Lower half of a bench console's case; 1,500 a year, indoors. Datum: the seam's plane, midway between the four case screws; z up, x rearward, y left.

- Upper shell: outline x -88 to 90.5, y ±65; rebate 1.1 mm in from the outside, 2.4 deep. Its bosses end at z 6, at x ±75, y ±39; 2.9 x 9.5 screws, heads 5.5, enter from below and need 7 mm of thread.
- On its feet, the seam rises 5 to 20 degrees rearward.
- Right wall: snap-in switch at x 28, z -21.5; hole 20.1, keyed, wall 2.5 at most.
- Rear wall, 19 below the seam: 12 mm necks at y -24 (flats 11) and y ±52 (flats 10.5); D-sub at y 6, body 20.4 x 10.7, fixings 25 apart.
- Anchors for three cable ties near x 36, y -24, -7 and 10.
- Sound outlet underneath; no opening may pass a 2.5 mm rod.
- Loads: 50 N outward on the D-sub, 100 N down.
- Tooling must stay cheap.

Cheap tooling at 1,500 a year points to ABS in a two-plate mould without slides. Everything moulded therefore follows one pull, and the switch and socket openings are milled afterwards. The wall is 2.4 mm, just inside the switch's limit.

A wedge-shaped heel sets the tilt: its tip lies 19.9 mm below the front knee and 103 mm behind it, so the seam rises 10.9 degrees.

The lip is 2 mm high with 0.15 mm of play a side. Four pillars reach z 6. Their 6.4 mm wells clear the 5.5 mm screw heads and leave 2 mm seats, so 7.5 mm of screw stands out.

The tie bridges are 2 mm thick over tunnels open to the underside, so the mould halves form them by shutting on tapered flanks. Thirteen 1.6 mm slots behind the heel let the sound out. Neck holes have 0.1 mm of play across the flats, which stops the sockets turning.

The part in build123d (millimetres):

```python
"""Base shell."""

from math import cos, radians, sin, tan
from build123d import *

FRONT, REAR, WIDTH = -88, 90.5, 130
RIM_Z, BELLY_Z = 19.5, -33
DRAFT, EDGE_R = 2, 2
REAR_LEAN = 6
KNEE_X, WEDGE = -47, 19  # the underside rises from the knee to the front, parallel to the heel's sole
HEEL_X, HEEL_H, HEEL_R = 63, 21, 3  # the heel's back is square to its sole
REVEAL = 0.4  # shadow line at the seam
WALL, INNER_R, INNER_DRAFT = 2.4, 1, 1  # the rocker's wings take 2.5 at most
REBATE, LIP_PLAY, LIP_H = 1.1, 0.15, 2
PILLARS = [(x, y) for x in (-75, 75) for y in (-39, 39)]
PILLAR_D, PILLAR_Z, PILLAR_H, WELL_D, SEAT_T, SCREW_HOLE = 9.4, 6, 48, 6.4, 2, 3.5
TIES = {"Power": (36, -24), "Channels": (36, -7), "Remote": (36, 10)}  # a bridge for each cable tie
BRIDGE_L, BRIDGE_W, BRIDGE_Z, BRIDGE_T, TUNNEL_L, SHUT_DRAFT = 10, 6, -39.5, 2, 5, 4
ROOT_R = 0.8  # at the foot of the pillars
SOUND_X, SOUND_SLOT, SOUND_PITCH, SOUND_SLOTS = 75, (14, 1.6), 5, 13  # the sounder's outlet, behind the heel
ROCKER_AT = (28, -21.5)
ROCKER_HOLE, ROCKER_KEY, ROCKER_KEY_TO = 20.1, 2.4, 11.1  # keyed 20 mm snap-in cut-out
SOCKET_DROP = 19  # the sockets stand in one row on the rear wall
NECK_HOLE = 12.2
FLATS_PLAY = 0.1
JACK_Y, JACK_FLATS = -24, 11  # DC barrel socket 5.5 x 2.1
CHANNEL_YS = (52, -52)
CHANNEL_FLATS = 10.5
DSUB_Y, DSUB_CUT, DSUB_FIXING, DSUB_HOLE = 6, (21.4, 11.4, 3.2), 25, 3.2  # D-sub 9, IEC 60807-3
UP = (Align.CENTER, Align.CENTER, Align.MIN)
DOWN = (Align.CENTER, Align.CENTER, Align.MAX)
HEEL_TIP = Vector(HEEL_X - HEEL_H * sin(radians(WEDGE)), 0, BELLY_Z - HEEL_H * cos(radians(WEDGE)))
RIGHT_WALL = Pos(0, -WIDTH / 2) * Rot(90 + DRAFT, 0, 0)
SOCKET_WALL = Pos(REAR, 0) * Rot(0, REAR_LEAN, 0) * Plane.YZ.location * Pos(0, -SOCKET_DROP)
ROCKER = RIGHT_WALL * Pos(ROCKER_AT)


def outline(inset=0, radius=0):
    """The case's outline at the seam."""
    with BuildSketch() as sketch:
        with Locations(((FRONT + REAR) / 2, 0)):
            Rectangle(REAR - FRONT - 2 * inset, WIDTH - 2 * inset)
        if radius:
            fillet(sketch.vertices(), radius)
    return sketch.sketch


def d_shape(width, height, radius):
    with BuildSketch() as sketch:
        Trapezoid(width, height, 80, rotation=180)
        fillet(sketch.vertices(), radius)
    return sketch.sketch


def double_d(d, flats, radius=0):
    with BuildSketch() as sketch:
        Circle(d / 2)
        Rectangle(2 * d, flats, mode=Mode.INTERSECT)
        if radius:
            fillet([corner for corner in sketch.vertices() if abs(corner.Y) > 1], radius)
    return sketch.sketch


def base_form(inset, radius):
    wedge, nose = tan(radians(WEDGE)), FRONT - 10
    with BuildPart() as form:
        with BuildSketch(Plane.XZ) as side:
            Polygon((nose, RIM_Z), (nose, BELLY_Z + (KNEE_X - nose) * wedge), (KNEE_X, BELLY_Z),
                    (HEEL_TIP.X - (BELLY_Z - HEEL_TIP.Z) / wedge, BELLY_Z), (HEEL_TIP.X, HEEL_TIP.Z), (HEEL_X, BELLY_Z),
                    *[(REAR + z * tan(radians(REAR_LEAN)), z) for z in (BELLY_Z, RIM_Z)], align=None)
            if inset:
                offset(amount=-inset, kind=Kind.INTERSECTION)
            fillet(side.vertices().group_by(Axis.Y)[1].sort_by(Axis.X)[1:3], HEEL_R + inset)
        extrude(amount=WIDTH, both=True)
        with BuildSketch(Plane(Rot(180, 0, 0))):
            add(outline(inset))
        extrude(amount=1 - HEEL_TIP.Z, taper=DRAFT, mode=Mode.INTERSECT)
        blends = form.faces().filter_by(GeomType.CYLINDER).edges().filter_by(Axis.Y)
        fillet(form.edges().filter_by_position(Axis.Z, HEEL_TIP.Z - 1, -1) - blends, radius)
    return form.part


def flared(d, height):
    """Radius of a drafted round, height away from where its diameter is d."""
    return d / 2 + height * tan(radians(INNER_DRAFT))


def tie_blocks(length, top):
    """The tie bridges, or the tunnels under them: both have the same flanks, where the mould shuts."""
    with BuildPart() as blocks:
        with BuildSketch(Plane.XY.offset(HEEL_TIP.Z)), Locations(*TIES.values()):
            Rectangle(length, BRIDGE_W)
        extrude(amount=top - HEEL_TIP.Z, taper=SHUT_DRAFT)
    return blocks.part


def underside_openings():
    """Wells for the screws, tunnels for the cable ties, and the sound slots."""
    with BuildPart() as openings:
        with Locations(*[(x, y, PILLAR_Z - SEAT_T) for x, y in PILLARS]):
            Cone(flared(WELL_D, PILLAR_H), WELL_D / 2, PILLAR_H, align=DOWN)
            Cone(flared(SCREW_HOLE, SEAT_T), SCREW_HOLE / 2, SEAT_T, align=UP)
        add(tie_blocks(TUNNEL_L, BRIDGE_Z - BRIDGE_T))
        with BuildSketch(Plane.XY.offset(BELLY_Z)), Locations((SOUND_X, 0)), GridLocations(0, SOUND_PITCH, 1, SOUND_SLOTS):
            SlotOverall(*SOUND_SLOT)
        extrude(amount=WALL, taper=DRAFT)
    return openings.part


def base_blank():
    """Walls, lip, pillars and bridges, without any opening."""
    with BuildPart() as room:
        add(base_form(WALL, INNER_R))
        with Locations(*[(x, y, PILLAR_Z) for x, y in PILLARS]):
            Cone(flared(PILLAR_D, PILLAR_H), PILLAR_D / 2, PILLAR_H, align=DOWN, mode=Mode.SUBTRACT)
        fillet(room.edges(Select.NEW).filter_by_position(Axis.Z, HEEL_TIP.Z, -1), ROOT_R)
        add(tie_blocks(BRIDGE_L, BRIDGE_Z), mode=Mode.SUBTRACT)
    with BuildPart() as base:
        extrude(outline(REBATE + LIP_PLAY, INNER_R), LIP_H, taper=DRAFT)
        with BuildSketch(Plane(Location((0, 0, LIP_H), (180, 0, 0)))):
            add(outline(WALL - 0.1, INNER_R / 2))
        extrude(amount=LIP_H, taper=INNER_DRAFT, mode=Mode.SUBTRACT)
        add(base_form(0, EDGE_R))
        add(room.part, mode=Mode.SUBTRACT)
        with Locations(*PILLARS):
            Cone(flared(PILLAR_D, PILLAR_Z), PILLAR_D / 2, PILLAR_Z, align=UP)
        with BuildSketch():
            add(outline(-1))
            add(outline(REVEAL, EDGE_R - REVEAL), mode=Mode.SUBTRACT)
        extrude(amount=-REVEAL, mode=Mode.SUBTRACT)
    return base.part


with BuildPart() as base:
    add(base_blank())
    add(underside_openings(), mode=Mode.SUBTRACT)
    with BuildSketch(Plane(ROCKER).offset(1)):
        Circle(ROCKER_HOLE / 2)
        with Locations((ROCKER_KEY_TO / 2, 0)):
            SlotOverall(ROCKER_KEY_TO, ROCKER_KEY)
    extrude(amount=-WALL - 2, mode=Mode.SUBTRACT)
    with BuildSketch(Plane(SOCKET_WALL).offset(1)):
        for ys, flats in (([JACK_Y], JACK_FLATS), (CHANNEL_YS, CHANNEL_FLATS)):
            with Locations(*[(y, 0) for y in ys]):
                add(double_d(NECK_HOLE, flats + FLATS_PLAY, INNER_R))
        with Locations((DSUB_Y, 0)):
            add(d_shape(*DSUB_CUT))
            with GridLocations(DSUB_FIXING, 0, 2, 1):
                Circle(DSUB_HOLE / 2)
    extrude(amount=-WALL - 2, mode=Mode.SUBTRACT)

result = base.part
```
